Four of these hold the robot's upper body over an open slot through which a laser scanner looks out. Every millimetre of width hides part of its view.

Measured from the top face of the lower plate, the underside of the upper plate is at 78 mm. Both plates are 4 mm steel with a 6.6 mm hole on the post's axis. A plastic cover between them leaves an 18 mm round hole for the post.

The upper body and its load weigh 440 N, most of it on the two front posts: up to 220 N each. When someone shoves the top of the robot until it starts to tip, up to 170 N of pull or push is added, and 34 N sideways.

The upper body is lowered on with the posts already hanging from it and is then fastened from below. The posts are visible, indoors, and we use 3,200 a year.

The load is small, so the post can be slim; the joint at its ends sets the size. I take 16 mm bright bar in free-cutting steel, cut to 78 mm, tapped M6 at both ends and zinc-plated.

At 16 mm there are 5 mm of metal round the thread and a broad, flat end face that keeps the post square to the plates. It passes the cover's hole with 1 mm all round.

The threads are 15 mm deep in 19 mm holes. A 16 mm screw through a 4 mm plate engages 12 mm, and 40 mm of the middle stays solid. A 0.5 mm lead-in helps to start the screws from below, where the fitter can't see well.

The side load bends the post by 34 N x 39 mm = 1.3 N m, only about 3 MPa in this section.

The part in CadQuery (millimetres):

```python
"""Slot post."""

import cadquery as cq

CORE = {3: 2.5, 4: 3.3, 5: 4.2, 6: 5, 8: 6.8}
TAP_DEPTH, DRILL_DEPTH, LEAD_IN = 15, 19, 0.5  # of the blind M6 holes
SHEET = 4
POST_D = 16
DECK_Z = 321
DECKS = ((403, 0), (989, -50))  # 403 is the height of the upper plate's underside above the ground, as DECK_Z is that of the lower plate's; the other numbers aren't used here
DECK_TOP = DECK_Z + SHEET
TOWER_DECK = DECKS[0][0]
SLOT_POST_L = TOWER_DECK - DECK_TOP

d = POST_D
length = SLOT_POST_L

rod = (
    cq.Workplane("XY")
    .circle(d / 2)
    .extrude(length)
    .faces("<Z")
    .workplane()
    .cboreHole(CORE[6], 6, TAP_DEPTH, DRILL_DEPTH)
    .faces(">Z")
    .workplane()
    .cboreHole(CORE[6], 6, TAP_DEPTH, DRILL_DEPTH)
    .faces("<Z or >Z")
    .edges()
    .chamfer(LEAD_IN)
)

result = rod
```
